The rear half of a small humanoid's head cover. Datum: middle of the nodding axis; x forward, y left, z up, in mm.

- Meets the front shell flush at x = 30, where the head is 136 wide and its top is at z = 185. The crown behind rises to z = 190. Over the crown (above z = 146) and at both cheeks (z = 66 to 87), a lip of the front shell, 2 thick, reaches back to x = 26 close inside this shell's wall.
- Fixes to the head plate: two M3 threads in its rear edge (x = −40, y = ±14, z = 66) and two from below in its side wings (x = 16, y = ±42, underside z = 62).
- Six microphones on a 40 circle about the z axis, one of them straight ahead at x = 20, need a separate sound port each. A foam ring, 32 × 48, lies over them and must be pressed down to z = 175.6.
- Each side takes an ear ring, 60 across and 2 thick, round a perforated disc, centred at x = −5, z = 105. Air and sound pass there.
- Neck cables rise behind the axis at x = −52 to −60. The head tips back 18° and forward 47°.
- It takes knocks when the robot falls. 200 a year.

This shell has a closed crown, sunk ears and inward bosses. A mould would need several slides, so at 200 a year I print it in PA12 powder and paint it. The wall is 2.6 mm, but up to 5 mm beside the ears, where the inside is cut flat at y = ±63.

Two 13 mm bosses reach in to the plate's rear edge, and a block at each temple seats under a wing. The four screws therefore pull in two directions. Their heads lie deep in open counterbores.

A ring inside the crown, 32 × 48 mm like the foam, comes down to z = 175.6 and presses it. Six 2 mm holes run up through the ring, one over each microphone, so sound reaches each by its own port.

The ears are flat seats 60.4 mm across at y = ±65, with a floor 2 mm thick at its thinnest and about 8 mm at its back edge, and a 48 mm opening behind the perforated disc. The lower edge rises to about z = 60 at the back, which leaves the neck cables free. The seam edge stops 0.15 mm short of x = 30.

The model, in CadQuery:

```python
"""Head back shell. Screwed to the head plate at the nape and at both temples; a ring in its crown leads each microphone to its own port"""

import math
import cadquery as cq

SCREW_CLEARANCE, SCREW_HEAD_ROOM = 3.4, 6  # for M3 cap screws
BOARD_T = 1.6
# height, half width, back, front, fullness (before, behind the widest line), widest line
HEAD_ROWS = [(22, 32, -12, 52, (2.4, 2.2), 12), (48, 52, -44, 68, (3.4, 2.2), 8), (80, 64, -62, 73, (4.5, 2.3), 5), (110, 68, -68, 73, (6, 2.3), 5), (190, 68, -68, 73, (5.4, 2.3), 5)]
HEAD_DOME = 68
HEAD_WALL = 2.6
HEAD_SEAM = 30
EAR_X, EAR_Y, EAR_Z, EAR_D, GRILLE_D = -5, 65, 105, 60, 53
HEAD_PLATE_Z = (62, 70)
MAST_TOP = 172
HEAD_WING_X = (9, 23)
MICROPHONE_CIRCLE, MICROPHONE_GASKET, GASKET_FITTED = 40, (32, 48, 3), 2  # the gasket's bore, outside and free thickness


def cross_section(z, half, back, front, n_front, n_back, mid):
    """The outline of the head at height z. n: 2 an ellipse, 3 full, 6 nearly square."""
    edges, spans = [], 12
    for high, power in ((front - mid, n_front), (back - mid, n_back)):
        turns = [k * math.pi / 400 for k in range(401)]
        rise = [abs(math.sin(t)) ** (2 / power) if 0 < k < 400 else 0 for k, t in enumerate(turns)]
        fine = [cq.Vector(mid + high * r, -half * math.copysign(abs(math.cos(t)) ** (2 / power), math.cos(t)), z) for t, r in zip(turns, rise)]
        run = [0]
        for a, b in zip(fine, fine[1:]):
            run.append(run[-1] + (b - a).Length)
        points = [fine[0]]
        for k in range(1, spans):
            s = run[-1] * k / spans
            i = sum(r <= s for r in run) - 1
            points.append(fine[i] + (fine[i + 1] - fine[i]) * ((s - run[i]) / (run[i + 1] - run[i])))
        points.append(fine[-1])
        speed = math.copysign(run[-1] / spans, high)
        ways = [cq.Vector(speed, 0, 0), cq.Vector(-speed, 0, 0)]
        edges.append(cq.Edge.makeSpline(points, tangents=ways, parameters=list(range(spans + 1)), scale=False))
    return cq.Wire.assembleEdges(edges)


def even(rows):
    """Rows at even steps, on curves that pass through the given ones and never overshoot them: a loft through uneven sections bulges."""
    steps = [math.hypot(b[0] - a[0], max(abs(v - u) for u, v in zip(a[1:4], b[1:4]))) for a, b in zip(rows, rows[1:])]
    rates = [[(v - u) / h for u, v in zip(a, b)] for a, b, h in zip(rows, rows[1:], steps)]
    slopes = [rates[0], *([2 * p * q / (p + q) if p * q > 0 else 0 for p, q in zip(a, b)] for a, b in zip(rates, rates[1:])), rates[-1]]
    out, count = [], min(max(round(sum(steps) / 15), 20), 40)
    for i in range(count):
        s, k = i * sum(steps) / (count - 1), 0
        while k < len(steps) - 1 and s > steps[k]:
            s, k = s - steps[k], k + 1
        t, h = s / steps[k], steps[k]
        out.append([(1 + 2 * t) * (1 - t) ** 2 * a + t * (1 - t) ** 2 * h * p + t * t * (3 - 2 * t) * b + t * t * (t - 1) * h * q for a, b, p, q in zip(rows[k], rows[k + 1], slopes[k], slopes[k + 1])])
    return out


def head_body(wall=0):
    """The head's outer body, or with wall the room inside, which runs past the open lower end."""

    def inset(k, i):
        a, b = HEAD_ROWS[max(k - 1, 0)], HEAD_ROWS[min(k + 1, len(HEAD_ROWS) - 1)]
        return wall * math.hypot(1, (b[i] - a[i]) / (b[0] - a[0]))

    rows = [
        (z, half - inset(k, 1), back + inset(k, 2), front - inset(k, 3), *n, mid)
        for k, (z, half, back, front, n, mid) in enumerate(HEAD_ROWS)
    ]
    if wall:
        rows[0] = (rows[0][0] - 1, *rows[0][1:])
    # the dome that closes the crown
    z, half, back, front, n_front, n_back, mid = rows.pop()
    for f in (1, 0.99, 0.97, 0.93, 0.87, 0.8, 0.7, 0.6, 0.5, 0.4, 0.3, 0.2, 0.12):
        height = z - wall - (HEAD_DOME - wall) * (1 - math.sqrt(1 - f * f))
        rows.append((height, half * f, mid + (back - mid) * f, mid + (front - mid) * f, n_front, n_back, mid))
    return cq.Workplane(obj=cq.Solid.makeLoft([cross_section(*r) for r in even(rows)]))


ears = cq.Workplane("XZ", origin=(EAR_X, EAR_Y, EAR_Z))
ear_seats = ears.circle(EAR_D / 2 + 1).extrude(2 * EAR_Y).faces("<Y or >Y").edges().chamfer(0.8)
ear_recesses = ears.circle(EAR_D / 2 + 0.2).extrude(-10).mirror("XZ", union=True)
ear_holes = ears.circle((GRILLE_D - 5) / 2).extrude(2 * EAR_Y)
room = head_body(HEAD_WALL).intersect(
    cq.Workplane("XY").box(200, 2 * (EAR_Y - 2), 200, centered=(True, True, False))
)
# open below, for the neck
neck = (
    cq.Workplane("XZ", origin=(0, 80, 0))
    .polyline([(-90, 0), (90, 0), (90, 24), (44, 24), (0, 55), (-90, 60)])
    .close()
    .extrude(160)
    .edges(cq.selectors.NearestToPointSelector((44, 0, 24)))
    .fillet(20)
    .edges(cq.selectors.NearestToPointSelector((0, 0, 55)))
    .fillet(30)
)
front_half = cq.Workplane("XY", origin=(HEAD_SEAM - 0.15, 0, 0)).box(100, 200, 200, centered=(False, True, False))

shell = (
    head_body()
    .union(ear_seats)
    .cut(ear_recesses)
    .cut(room)
    .cut(ear_holes)
    .cut(neck)
    .cut(front_half)
)

under, crown, (inner, outer, _) = HEAD_PLATE_Z[0], MAST_TOP + BOARD_T + GASKET_FITTED, MICROPHONE_GASKET
skull_spots = [(14, 66), (-14, 66)]
temple_spots = [(sum(HEAD_WING_X) / 2, 42), (sum(HEAD_WING_X) / 2, -42)]

# Screw bosses that rise from the frame to the wall
skull_bosses = cq.Workplane("YZ", origin=(-40, 0, 0)).pushPoints(skull_spots).circle(13 / 2).extrude(-30)
temple_bosses = (
    cq.Workplane("YZ", origin=(HEAD_WING_X[0], 0, 0))
    .polyline([(36, under), (62, under), (62, under - 13), (48, under - 13), (36, under - 6)])
    .close()
    .extrude(HEAD_WING_X[1] - HEAD_WING_X[0])
    .mirror("XZ", union=True)
)
microphone_ring = (
    cq.Workplane("XY", origin=(0, 0, crown))
    .circle(outer / 2)
    .circle(inner / 2)
    .extrude(20)
    .faces("<Z")
    .edges()
    .chamfer(1)
)
shell = shell.union(skull_bosses.union(temple_bosses).union(microphone_ring).intersect(head_body(1)))

# Clearance holes, with counterbores
skull_seat = cq.Workplane("YZ", origin=(-43, 0, 0)).pushPoints(skull_spots)
temple_seat = cq.Workplane("XY", origin=(0, 0, under - 4)).pushPoints(temple_spots)
shell = (
    shell.cut(skull_seat.circle(SCREW_CLEARANCE / 2).extrude(3))
    .cut(skull_seat.circle(SCREW_HEAD_ROOM / 2).extrude(-25))
    .cut(temple_seat.circle(SCREW_CLEARANCE / 2).extrude(4))
    .cut(temple_seat.circle(SCREW_HEAD_ROOM / 2).extrude(-10))
)

microphone_ports = (
    cq.Workplane("XY", origin=(0, 0, crown))
    .polarArray(MICROPHONE_CIRCLE / 2, 0, 360, 6)
    .circle(1)
    .extrude(20)
)
shell = shell.cut(microphone_ports)

# the crease over each ear
crease = (
    cq.Workplane("XZ", origin=(EAR_X, 80, EAR_Z))
    .circle(102 / 2)
    .circle(99.6 / 2)
    .extrude(160)
    .intersect(cq.Workplane("XY", origin=(0, 0, EAR_Z + 30)).box(80, 200, 65, centered=(True, True, False)))
    .cut(head_body(0.6))
)
result = shell.cut(crease)
```
